A powered hand draws its current from a cuff strapped round an oval forearm, 46 mm wide and 42 mm deep. Design the cuff's main body, 100 a year. It stands on the bench with the forearm.

It houses:
- two cells, 8 x 26 x 46 mm, each pushed in from the top with a snap-in cap bonded to it. The cap's two catches reach 17 mm down and lie off-centre, nearer the forearm; a reversed cell must not go in. Spring contacts, 8 x 14 x 5 mm, stand under each cell;
- a board, 44 x 62 x 1.6 mm, with four holes at 37 x 55 mm and parts that need 12 mm above it;
- a lead bundle that leaves through a grommet for a 6 mm hole in a 1.5 mm panel.

Screwed covers, which others design, close the cell and board spaces; the board's cover adds 1.7 mm of depth. Each cell's lead, two 1 mm cores side by side, leaves its space under the side cover and enters the board's through a notch in the board's cover, 26.5 mm above the bench. The strap is 38 mm wide and 1.5 mm thick and closes across the palm side. Keep the body under 95 mm wide and 95 mm high. Indoor use.

Pockets, posts, rails and a springy back in one piece, at 100 a year, suit PA12 printed from powder.

The cells go to the two sides and the board behind, so the cuff stays close to the arm: 82.4 mm wide and 84.5 mm high. A U-shaped link 2.6 mm thick joins the sides round the back of the forearm and gives a little when the strap is drawn. The strap turns round two 4.6 mm rails at the front.

Pocket walls are 1.8 mm, except the outer wall of each cell's mouth, which is 1 mm and has the side cover against it. Each cell's mouth is 8.6 x 32.2 mm and 14.5 mm deep, and the cap's catches snap under its lower edge. Ribs in the mouth's outer corners block the catches if the cell is reversed.

The board sits on four 5 mm posts with 1.7 mm pilot holes for tapping screws. A slot open to the back lets the grommet slide in with the bundle already through it, and the wall is thinned there to 1.5 mm.

The part in CadQuery (millimetres):

```python
"""Cuff frame."""

import cadquery as cq

ARM_D2 = 21
CUFF_H = 82.5
CUFF_WALL = 1.8
LINK_T = 2.6
LINK_R = 16
POD_X, POD_Y, POD_W, POD_R = (29.8, 41.2), 4, 42, 5
POD_SCREWS = [(POD_Y + i * 17.2, z) for i in (-1, 1) for z in (14, 60)]
POD_SEAMS = (35.2, 37.6)
BOX_W = 50
BOX_H = 84.5
BOX_BACK = 39.5
BOX_SCREWS = [(i * 20.5, z) for i in (-1, 1) for z in (4.6, BOX_H - 4.6)]
RAIL_X = 31.8
RAIL_D = 4.6
STRAP_T = 1.5
STRAP_W = 38
STRAP_Z = 23
STRAP_BOW = 2.5
STRAP_SQUEEZE = 0.3
RAIL_Y = STRAP_BOW + STRAP_SQUEEZE - ARM_D2 - STRAP_T - RAIL_D / 2
CELL, CELL_X, CELL_Z, CONTACT_H, MOUTH, MOUTH_DEPTH = (8, 26, 46), 35.9, 29, 5, (8.6, 32.2), 14.5
BOARD_Y = 27.5
BOARD_Z = 40
BOARD_HOLES = [(i * 18.5, j * 27.5) for i in (-1, 1) for j in (-1, 1)]
KEY_RIB = (1.7, 2.7)  # keeps a reversed cell from going in
TRUNK_AT = (34, 60)
TRUNK_GROMMET = (4, 6, 9, 1.5)
TRUNK_SLOT = 5.4
CELL_LEAD_Z, CELL_LEAD_WAY = CELL_Z - CONTACT_H / 2, (2.4, 1.1)  # every lead lies in a notch that a cover shuts, so that no plug passes a hole
PILOT_HOLE = 1.7


def circles(plane, d, *centres):
    return plane.pushPoints(centres).circle(d / 2)


def patch(plane, u, v, radius=0):
    """A rectangle from u[0] to u[1] and from v[0] to v[1]."""
    sketch = cq.Sketch().rect(abs(u[1] - u[0]), abs(v[1] - v[0]))
    if radius:
        sketch = sketch.vertices().fillet(radius)
    return plane.center(sum(u) / 2, sum(v) / 2).placeSketch(sketch)


def at_z(z):
    return cq.Workplane("XY", origin=(0, 0, z))


def at_y(y):
    """Looks to the palm side: x and z are its axes, and it extrudes to -y."""
    return cq.Workplane("XZ", origin=(0, y, 0))


def at_x(x):
    return cq.Workplane("YZ", origin=(x, 0, 0))


def cell_lead_way(plane, span):
    return patch(plane, span, (CELL_LEAD_Z - CELL_LEAD_WAY[0] / 2, CELL_LEAD_Z + CELL_LEAD_WAY[0] / 2))


wall, front, rear = CUFF_WALL, POD_Y - POD_W / 2, POD_Y + POD_W / 2

# the strap turns round it
rail = at_z(0).circle(RAIL_D / 2).extrude(CUFF_H - 2.5).faces(">Z").edges().fillet(1.8)

# the springy link round the back of the forearm
half = (
    patch(at_z(0), (-POD_X[0] - LINK_T, POD_X[0] + LINK_T), (-40, ARM_D2 + LINK_T), LINK_R + LINK_T)
    .extrude(BOX_H)
    .cut(patch(at_z(0), (-POD_X[0], POD_X[0]), (-45, ARM_D2), LINK_R).extrude(BOX_H))
    .intersect(patch(at_z(0), (0, 50), (0, 40)).extrude(BOX_H))
)
half = half.cut(
    at_y(0)
    .polyline([(BOX_W / 2, BOX_H), (POD_X[0], CUFF_H), (40, CUFF_H), (40, BOX_H + 1), (BOX_W / 2, BOX_H + 1)])
    .close()
    .extrude(40, both=True)
)
half = half.union(patch(at_x(POD_X[0]), (front, rear), (0, CUFF_H), POD_R).extrude(POD_X[1] - POD_X[0]))
half = half.union(rail.translate((RAIL_X, RAIL_Y, 0)))
for low, high, back in ((0, STRAP_Z - 0.5, front + POD_R), (STRAP_Z + STRAP_W + 0.5, CUFF_H - 5, front + 1)):
    half = half.union(patch(at_z(low), (RAIL_X - 1.2, RAIL_X + 2), (RAIL_Y, back)).extrude(high - low))
half = (
    half.cut(
        patch(at_x(POD_X[1]), (front + wall, rear - wall), (wall, CUFF_H - MOUTH_DEPTH), POD_R - wall)
        .extrude(POD_X[0] + wall - POD_X[1])
    )
    .union(circles(at_x(POD_X[1]), 5.4, *POD_SCREWS).extrude(POD_X[0] + 1 - POD_X[1]))
    .cut(circles(at_x(POD_X[1]), PILOT_HOLE, *POD_SCREWS).extrude(-7))
)
# shelf for the contacts
half = half.union(
    patch(at_x(POD_X[0] + 1), (POD_Y - 9, POD_Y + 9), (CELL_Z - CONTACT_H - 2, CELL_Z - CONTACT_H))
    .extrude(POD_X[1] - POD_X[0] - 1.5)
)
for y in (POD_Y - CELL[1] / 2 - 1.5, POD_Y + CELL[1] / 2 + 0.3):
    half = half.union(patch(at_x(POD_X[0] + 1), (y, y + 1.2), (CELL_Z + 2, CELL_Z + 26)).extrude(8))  # guides for the cell
half = half.cut(
    patch(at_z(CUFF_H), (CELL_X - MOUTH[0] / 2, CELL_X + MOUTH[0] / 2), (POD_Y - MOUTH[1] / 2, POD_Y + MOUTH[1] / 2))
    .extrude(-MOUTH_DEPTH - 1)
)
for s in (-1, 1):
    x, y = CELL_X + MOUTH[0] / 2, MOUTH[1] / 2
    half = half.union(
        patch(at_z(CUFF_H), (x - KEY_RIB[0], x), (POD_Y + s * (y - KEY_RIB[1]), POD_Y + s * y)).extrude(-MOUTH_DEPTH)
    )
half = half.cut(cell_lead_way(at_x(POD_X[1]), (rear - 3, rear + 1)).extrude(-CELL_LEAD_WAY[1]))
for x in POD_SEAMS:
    half = half.cut(patch(at_y(front), (x - 0.3, x + 0.3), (POD_R, CUFF_H - POD_R)).extrude(-0.5))

posts = [(x, BOARD_Z + z) for x, z in BOARD_HOLES]
(y, z), (_, hole, flange, panel) = TRUNK_AT, TRUNK_GROMMET
frame = (
    half.mirror("YZ", union=True)
    .union(patch(at_y(ARM_D2), (-BOX_W / 2, BOX_W / 2), (0, BOX_H), POD_R).extrude(ARM_D2 - BOX_BACK))
    .cut(
        patch(at_y(BOX_BACK), (wall - BOX_W / 2, BOX_W / 2 - wall), (wall, BOX_H - wall), POD_R - wall)
        .extrude(BOX_BACK - ARM_D2 - wall)
    )
    .union(circles(at_y(BOX_BACK), 6, *BOX_SCREWS).extrude(BOX_BACK - ARM_D2 - 1))
    .cut(circles(at_y(BOX_BACK), PILOT_HOLE, *BOX_SCREWS).extrude(7))
    .union(circles(at_y(BOARD_Y), 5, *posts).extrude(BOARD_Y - ARM_D2 - 1))
    .cut(circles(at_y(BOARD_Y), PILOT_HOLE, *posts).extrude(BOARD_Y - ARM_D2 - 0.8))
    .cut(circles(at_x(-BOX_W / 2), hole, TRUNK_AT).extrude(wall))
    .cut(patch(at_x(-BOX_W / 2), (y, BOX_BACK + 1), (z - TRUNK_SLOT / 2, z + TRUNK_SLOT / 2)).extrude(wall))
    .cut(
        patch(
            at_x(panel - BOX_W / 2),
            (y - flange / 2 - 0.3, BOX_BACK + 2),
            (z - flange / 2 - 0.3, z + flange / 2 + 0.3),
            1,
        ).extrude(0.5)
    )
)

result = frame
```
